- Front plate of a robot wrist: clamps the outer ring of the output bearing and holds the grease seal in front of it.
- Datum: the ring's front face, z = 0, on the output axis. The ring is 90 mm outside.
- Behind, 0.15 mm below z = 0, lies a carrier 168 × 112 mm with 26 mm corners. Flange sealant fills the gap.
- M5 screws pass through it at (±68, ±30) and (±44, ±40).
- Two 4 mm pins stand 6 mm above z = 0 at (−58, 42) and (58, −42).
- Seal 75 × 90 × 8 mm, running on a 75 mm sleeve.
- A 100 mm flange turns in front, from z = 11.5.
- A 4 mm gauge pin enters the −x side, 5 mm deep, to set the joint's zero.
- Spatter and dust. 60 a year.

Only 11.5 mm lies between the bearing and the turning flange, and the 8 mm seal needs most of it. The plate is therefore 11 mm thick: an 8 mm deep, 90 mm seat for the seal, and behind it a 3 mm lip.

The lip's bore is 84 mm. It covers 3 mm of the bearing's outer ring and clears the sleeve by 4.5 mm. As the carrier lies 0.15 mm lower, the screws press on the ring first. They sit 15 to 30 mm outside it, so less than 1 kN on each bends the plate's ends down on to the carrier, and a tightened M5 screw pulls 5 kN or more. The carrier then takes part of the pull, but the ring stays clamped.

It is milled from 6061-T6 plate, the seal's side first. Eight counterbores keep the screw heads below the face, and the flange passes 0.5 mm in front of it. Pin holes are 4.01 mm wide and 7.5 mm deep, so the pins locate but never bottom. The gauge hole is drilled into the side at mid-thickness.

The model, in FreeCAD:

```python
"""Wrist nose."""

import FreeCAD as App
import Part
from FreeCAD import Vector

# bearings and lip seals: bore, outer, width
sx70 = (70, 90, 10)
j6_seal = (75, 90, 8)
wrist_w = 168
wrist_r = 56
nose_front = 122
nose_holes = [(j * y, k * z) for y, z in ((68, 30), (44, 40)) for j in (-1, 1) for k in (-1, 1)]
nose_pins, nose_pin_l = [(-58, 42), (58, -42)], 7.5
j6_bearing_x = 101
lip_d = 84
mark_depth = 5  # each joint is at its zero where the two pins of a gauge go into a hole on either side of it
CLEAR = {3: 3.4, 4: 4.5, 5: 5.5, 6: 6.6, 8: 9, 10: 11, 12: 13.5, 16: 17.5, 20: 22}
HEAD = {3: 5.5, 4: 7, 5: 8.5, 6: 10, 8: 13, 10: 16, 12: 18, 16: 24, 20: 30}
PIN = 4.01  # for pins of 4 mm


def rods(points, d, z0, z1):
    return [Part.makeCylinder(d / 2, z1 - z0, Vector(x, y, z0)) for x, y in points]


def blind(d, depth, origin, normal):
    """Holes that end in the drill's point."""
    return lathe([(0, 0), (d / 2, 0), (d / 2, -depth), (0, -depth - 0.3 * d)], origin, normal)


def sink(shape, points, m, depth, top):
    """Clearance holes with a counterbore for a socket head."""
    shape = shape.cut(rods(points, CLEAR[m], top - depth, top))
    return shape.cut(rods(points, HEAD[m] + 1.5, top - m - 0.5, top))


def lathe(profile, origin, normal=Vector(0, 0, 1)):
    """A profile of (radius, height) revolved about the normal through origin."""
    points = [Vector(r, 0, z) for r, z in profile]
    face = Part.Face(Part.makePolygon(points + points[:1]))
    solid = face.revolve(Vector(0, 0, 0), Vector(0, 0, 1), 360)
    placement = App.Placement(origin, App.Rotation(Vector(0, 0, 1), normal))
    return solid.transformed(placement.toMatrix())


def bore(d, depth, origin, lead=0.5):
    """A seat with a lead-in chamfer."""
    return lathe([(0, 0), (d / 2 + lead, 0), (d / 2, -lead), (d / 2, -depth), (0, -depth)], origin)


seal_sleeve_x = j6_bearing_x + sx70[2]
nose_t = nose_front - seal_sleeve_x


def make_wrist_nose():
    p = Part.makeBox(wrist_w, 2 * wrist_r, nose_t, Vector(-wrist_w / 2, -wrist_r, 0))
    p = p.makeFillet(26, [e for e in p.Edges if e.BoundBox.ZLength > nose_t / 2])
    p = p.cut(Part.makeCylinder(lip_d / 2, nose_t))
    p = p.cut(bore(j6_seal[1], j6_seal[2], Vector(0, 0, nose_t)))
    p = sink(p, nose_holes, 5, nose_t, nose_t)
    p = p.cut(rods(nose_pins, PIN, 0, nose_pin_l))
    p = p.cut(blind(PIN, mark_depth + 1, Vector(-wrist_w / 2 - 1, 0, 5.5), Vector(-1, 0, 0)))
    return p.removeSplitter()


result = make_wrist_nose()
Part.show(result)
```
